The camera of a search drone is steadied by three identical direct-drive motors. This part is the fixed side of each: it holds the windings and both bearings, and is screwed to the gimbal's frame.

Heights count from its mounting face.
- Bearings: two of 6 x 10 x 3 mm, at 1.2 to 4.2 mm and 9 to 12 mm.
- Wound core: 12 mm bore, 22 mm outside, from 5.5 to 10.5 mm.
- Turning bell: 28 mm outside; its rim comes down to 4 mm and should leave only a narrow gap against spray.
- Angle sensor: 1.4 mm high, between radii of 10.3 and 12.5 mm, under the magnets.
- Frame: 2.3 mm thick, with three M2 screws 5 mm long on a 19 mm circle. The windings' leads pass midway between two of them, on the same circle.

The worst motor carries 0.3 kg at 60 mm ahead of its bearings, and landings of 5 g. 30,000 a year.

Bearing alignment decides how smoothly the camera moves, so both seats should be cut on one axis. The part is round apart from four small holes, which makes it a turning job in aluminium 6061-T6.

A landing gives 0.3 x 9.81 x 5 x 0.06 = 0.9 N m. With the bearings 7.8 mm apart, the rear one takes about 113 N and the front one, which also carries the weight, about 128 N. Their seats are 9.99 mm for a light press. A smaller bore of 8.9 mm between them leaves a shoulder for each bearing.

The central tube is 11.96 mm outside, which leaves about 1 mm of wall round the bearings and a bond gap for the core. The core stands on a 14 mm step at 5.5 mm.

The flange is 28 mm across, like the bell, and 3.5 mm thick. The bell's rim thus runs 0.5 mm above it, and the M2 threads catch the 2.7 mm of screw that passes the frame. A 2.5 mm hole takes the leads. The part is anodised with the fits masked.

The part in CadQuery (millimetres):

```python
"""Gimbal base."""

import math
import cadquery as cq

AXIS_HOLES = [(9.5 * math.cos(a), 9.5 * math.sin(a)) for a in map(math.radians, (90, 210, 330))]
AXIS_WIRE = (0, -9.5)
SEAT_D = 9.99

AXIS_BASE = [(5.3, 0), (13.8, 0), (14, 0.2), (14, 3.3), (13.8, 3.5), (7, 3.5), (7, 5.5), (5.98, 5.5), (5.98, 11.7), (5.68, 12),
             (5.3, 12), (SEAT_D / 2, 11.7), (SEAT_D / 2, 9), (4.45, 9), (4.45, 4.2), (SEAT_D / 2, 4.2), (SEAT_D / 2, 0.3)]

result = (
    cq.Workplane("XZ")
    .polyline(AXIS_BASE)
    .close()
    .revolve(360, (0, 0, 0), (0, 1, 0))
    # the holes go through the flange, from its top
    .copyWorkplane(cq.Workplane("XY", origin=(0, 0, 3.5)))
    .pushPoints(AXIS_HOLES)
    .hole(2)
    .pushPoints([AXIS_WIRE])
    .hole(2.5)
)
```
